- Carrier plate on one side of a robot gripper: holds four air-driven soft fingers and passes air to them.
- Datum: the plate's centre, x along the tool's axis.
- Finger centres at x ±47, y ±52 mm. Each needs a 4 mm air way.
- On top, each finger is held by four M2.5 screws, 24 × 36 mm apart.
- Beneath, each air way meets a metal port plate with an 8 × 1.5 mm O-ring and four M2.5 screws, 21 × 15 mm apart, that reach 6 mm into the carrier.
- The gripper's body beneath is 50 mm wide in y. An air cylinder unit, 60 × 50 mm, sits on top; four M4 screws, 40 × 41 mm apart, pass through both.
- Air: about 1 bar, and vacuum.
- Every gram comes off the robot's 5 kg payload.
- 6,000 a year.

The fingers stand far outside the narrow body, so this plate is mostly overhang, and its weight counts against the payload. In 10 mm acrylic it weighs about 182 g; aluminium of the same shape would weigh about 413 g.

The outline is laser cut: two bars, 136 × 44 mm, under the finger pairs, joined by a 60 mm web. Material between the fingers that carries nothing is left out. Inner and outer corners have 3 mm radii, since acrylic cracks from sharp ones.

Holes and grooves are machined afterwards. Each O-ring groove is 1.15 mm deep, which squeezes the 1.5 mm cord by 23%. The port screws' holes are blind, 6.7 mm deep, and the finger screws' go through. The 10 mm thickness gives all these threads room.

The bars stay undrilled between the fingers, since no screw or hose of this gripper goes through them there. Four 3.4 mm holes at x ±7.5, y ±60 mm would serve nothing and cost 24,000 drilled holes a year.

CAD program (build123d, mm):

```python
"""Finger frame. The origin is the centre of the underside, which lies on the gripper's body; the fingers stand on top, at z = 10."""

from build123d import *

CLEAR = {2.5: 2.9, 3: 3.4, 4: 4.5, 5: 5.5, 6: 6.6, 8: 9}
EAR_THREAD = 6
FRAME_T, FRAME_L, FRAME_WEB = 10, 136, 60
FINGERS = (94, 104)  # apart
PORT_SCREWS = (21, 15)
PORT_D = 4
PORT_GROOVE = (9, 2, 1.15)
CLAMP, CLAMP_SCREWS = (32, 44, 4.5), (24, 36)
AIR_SCREWS = (40, 41)
UNDER = (Align.CENTER, Align.CENTER, Align.MAX)
CUT = Mode.SUBTRACT
FLIP = Rot(180, 0, 0)


def corners(apart):
    return [(i * apart[0] / 2, j * apart[1] / 2) for i in (1, -1) for j in (1, -1)]


def section(points):
    """Half section of a turned piece from (radius, z); a third number chamfers that corner, or rounds it if negative."""
    with BuildSketch() as sketch:
        Polygon(*[p[:2] for p in points], align=None)
        for r, z, size in [p for p in points if len(p) == 3]:
            (chamfer if size > 0 else fillet)(sketch.vertices().sort_by_distance((r, z))[0], abs(size))
    return Plane.XZ * sketch.face()


def turned(points):
    with BuildPart() as piece:
        revolve(section(points), Axis.Z)
    return piece.part


def ring(outer, inner, z0, z1):
    return turned([(inner / 2, z0), (outer / 2, z0), (outer / 2, z1), (inner / 2, z1)])


def drill(places, d, depth):
    """Holes along -z of each place, in the piece that is being built."""
    with Locations(*places):
        Cylinder(d / 2, depth, align=UNDER, mode=CUT)


def finger_frame_profile():
    with BuildSketch() as profile:
        Rectangle(FRAME_WEB, FINGERS[1])
        with GridLocations(0, FINGERS[1], 1, 2):
            Rectangle(FRAME_L, CLAMP[1])
        fillet(profile.vertices(), 3)
    return profile.face()


def round_fingers(apart):
    """Four screws round each finger."""
    return [(x + i, y + j) for x, y in corners(FINGERS) for i, j in corners(apart)]


with BuildPart() as piece:
    extrude(finger_frame_profile(), FRAME_T)
    drill([(x, y, FRAME_T) for x, y in corners(FINGERS)], PORT_D, FRAME_T)
    with Locations(*corners(FINGERS)):
        add(ring(PORT_GROOVE[0] + PORT_GROOVE[1], PORT_GROOVE[0] - PORT_GROOVE[1], 0, PORT_GROOVE[2]), mode=CUT)
    drill([Pos(x, y) * FLIP for x, y in round_fingers(PORT_SCREWS)], 2.5, EAR_THREAD + 0.7)
    drill([(x, y, FRAME_T) for x, y in round_fingers(CLAMP_SCREWS)], 2.5, FRAME_T)
    drill([(x, y, FRAME_T) for x, y in corners(AIR_SCREWS)], CLEAR[4], FRAME_T)

result = piece.part
```
